Design the catch that keeps a spring-loaded folding stack shut. It sits on the outer side of a level latch arm, a tube 15 mm high and 10 mm wide, hinged 170 mm behind the catch point and held down by a rubber band. A 4 mm pin on the stack stops with its centre 9.5 mm below the arm's centre line. The arm continues 32 mm ahead of the pin. Shut, the stack pushes the pin forward with up to 25 N. As the stack closes, the pin arrives from the front and above: when it reaches the arm's end, it is still 10 mm higher against the arm than where it stops. It must lift the arm by itself; a cord lifts it to release. There is one arm on each side, so two are needed per year.

The catch needs a steep face behind and a ramp in front, both in one plane. That is a laser-cut profile in 3 mm 5052 sheet, and the same blank serves both sides.

From the pin's centre, the holding face stands 3 mm ahead, which leaves 1 mm of play. It runs 5 mm below the pin and leans 4°, with its foot 2.5 mm ahead of the pin's centre. The hinge lies 9.5 mm above that centre, so on a square face the 25 N push would lift the arm with about 240 N mm, against some 110 from the band (6 N at 13 mm) and the arm's weight. Only friction would hold the rest, and vibration can shake it off. The lean turns 1.8 N of the push downward. At 170 mm from the hinge they make 300 N mm, so the push draws the arm down with about 60. The nose is 4.5 mm wide. From there the ramp climbs 7 mm in 28, and passes almost 3 mm under the arm's end. A ramp that stopped at the arm's lower edge would miss the pin, which comes from above and would strike the arm's end at about mid height. So 3 mm ahead of that end the ramp turns up at 60° into a snout, whose tip is 20 mm above the arm's centre line. The pin meets the snout 50 mm ahead of where it stops, and 15.7 mm higher. The open arm sags by almost 2° to its stop, which is 6.8 mm there. So the pin's centre comes in at most 15.7 + 6.8 - 9.5 = 13 mm above the arm's centre line, 7 below the tip. There 2 N square to the snout lift the arm with 240 N mm; friction of 0.3 takes 110, and the 130 left beat the 110 of band and weight. The pin lifts the arm to 3.5° above level at most, and the cord is needed only for release.

Two M3 holes, 12 and 23 mm ahead of the pin, fix it on the arm's centre line. The 25 N push, 9.5 mm below and 4° downward, loads the screws with up to 28 N.

The model, in FreeCAD:

```python
"""Latch claw. Drops in front of the stack's pin. Its origin is on the arm's centre line, 9.5 mm above the pin's centre; x runs forward and y up."""

import math

import FreeCAD as App
import Part
from FreeCAD import Vector

T = 15  # frame tube
H = T / 2
SHEET = 3.04
CLEAR = {2: 2.2, 3: 3.2, 3.5: 3.8, 4: 4.2, 5: 5.2, 6: 6.2}  # clearance holes
CLAW_BOLTS = (12, 23)


def cut_flat(outline, thickness, *holes):
    """A flat piece on z = 0. holes: pairs of places and a diameter."""
    part = outline.extrude(Vector(0, 0, thickness))
    for spots, d in holes:
        for x, y in spots:
            part = part.cut(Part.makeCylinder(d / 2, thickness + 2, Vector(x, y, -1)))
    return part


def polygon(*corners, radius):
    """A face with its corners rounded."""
    points = [Vector(x, y, 0) for x, y in corners]
    arcs = []
    for i, p in enumerate(points):
        u = (points[i - 1] - p).normalize()
        v = (points[(i + 1) % len(points)] - p).normalize()
        half = u.getAngle(v) / 2
        setback = radius / math.tan(half)
        middle = p + (u + v).normalize() * (radius / math.sin(half) - radius)
        arcs.append((p + u * setback, middle, p + v * setback))
    edges = []
    for i, (start, middle, end) in enumerate(arcs):
        edges.append(Part.Arc(start, middle, end).toShape())
        edges.append(Part.LineSegment(end, arcs[(i + 1) % len(arcs)][0]).toShape())
    return Part.Face(Part.Wire(edges))


front = CLAW_BOLTS[1] + 6
foot, lean = 2.5, 1.7  # the holding face leans 4 degrees, so that the stack's push draws the arm down
knee, tip = (35, -H - 2), (52, 20)  # of the snout, which meets the pin ahead of the arm's end
outline = polygon((foot + lean, H), (foot, -H - 9), (7, -H - 9), knee, tip, (tip[0] - 6, tip[1]), (front, H), radius=1)

result = cut_flat(outline, SHEET, ([(x, 0) for x in CLAW_BOLTS], CLEAR[3]))
Part.show(result)
```
